A folding guide hangs under a trolley and steadies a grab. Its top axle must stay midway between two straps, yet move up and down as the guide folds. Two of these parts, side by side, steer the axle. The datum is the axle's nominal centre.

- Above: the underside of a mild steel plate, 88 mm up, to which the part is fixed.
- On the axle: a plastic block, 36 mm high and 32 mm wide, with corners rounded to 5 mm and a 2 mm flange, 44 mm wide, that runs beside the part. It travels from 45 mm below the datum to 18 mm above.
- Cables with their plugs cross through the part in a rubber grommet made for an opening of 72 × 32 mm in 8 mm plate, centred 67 mm up.
- Pulleys turn 77 mm to either side.
- Load: 0.4 kN sideways, at any point of the travel.
- Damp, dusty air; no lubrication. 300 a year.

The block needs smooth, straight faces that stay free of rust without paint. So I use stainless 304, cut by laser, with the slot milled afterwards. The part is welded to the mild steel plate, except along the middle 40 mm, where only 5 mm of metal stands above the cable opening. It is painted with the slot masked, and 8 mm to each side of it for the flange.

The grommet sets the thickness at 8 mm. The slot is 32.2 mm wide and 107 mm long, and lets the block go from 50 mm below the datum to 21 mm above. That leaves 3 to 5 mm spare at each end. Between its rounded corners the block bears on 26 mm, so its pressure is only 400 / (26 × 8) = 1.9 MPa.

Below the slot 16 mm of metal remains. Between the slot and the cable opening there is a 12 mm bridge. The part is 100 mm wide at the top, which leaves 14 mm on each side of the cable opening and 27 mm to the pulleys. It narrows toward its lower end, where the bending fades out.

The part in CadQuery (millimetres):

```python
"""Top lug. Its upright slot keeps the folding guide's top axle midway between the straps. y is up; the origin is the axle's nominal centre."""

import cadquery as cq


def mirrored(corners):
    """The right half of an outline, and its left half."""
    return [*corners, *[(-x, y) for x, y in corners[::-1]]]


BEAM = (60, 70, 3)
BEAM_Z = 3630
BEAM_TOP = BEAM_Z + BEAM[1] / 2
TOP_PIVOT_Z = 3577
LUG_T = 8
CABLE_SLOT = (72, 32)
CABLE_SLOT_Z = 3644


def lug_outline(half, height, crown, nose=20):
    """A lug from its foot at y = height to its narrow end, which lies beyond the origin by crown."""
    return cq.Workplane("XY").polyline(mirrored([(nose, -crown), (half, 0.45 * height), (half, height)])).close()


TOP_TRAVEL = (-50, 21)
BLOCK = (36, 32, 12)
BLOCK_CORNER = 5
SLOT_PLAY = 0.2
SLOT_RIM = 16


cable_slot = (
    cq.Workplane("XY")
    .center(0, CABLE_SLOT_Z - TOP_PIVOT_Z)
    .slot2D(*CABLE_SLOT)
    .extrude(LUG_T)
)

# The slot for a slide block that stands at the origin.
slide_slot = (
    cq.Workplane("XY")
    .center(0, sum(TOP_TRAVEL) / 2)
    .rect(BLOCK[1] + SLOT_PLAY, BLOCK[0] + TOP_TRAVEL[1] - TOP_TRAVEL[0])
    .extrude(LUG_T)
    .edges("|Z")
    .fillet(BLOCK_CORNER)
)

lug = (
    lug_outline(50, BEAM_TOP - TOP_PIVOT_Z, BLOCK[0] / 2 - TOP_TRAVEL[0] + SLOT_RIM, BLOCK[1] / 2 + SLOT_RIM)
    .extrude(LUG_T)
    .edges("|Z")
    .fillet(5)
    .cut(cable_slot)
    .cut(slide_slot)
)

result = lug
```
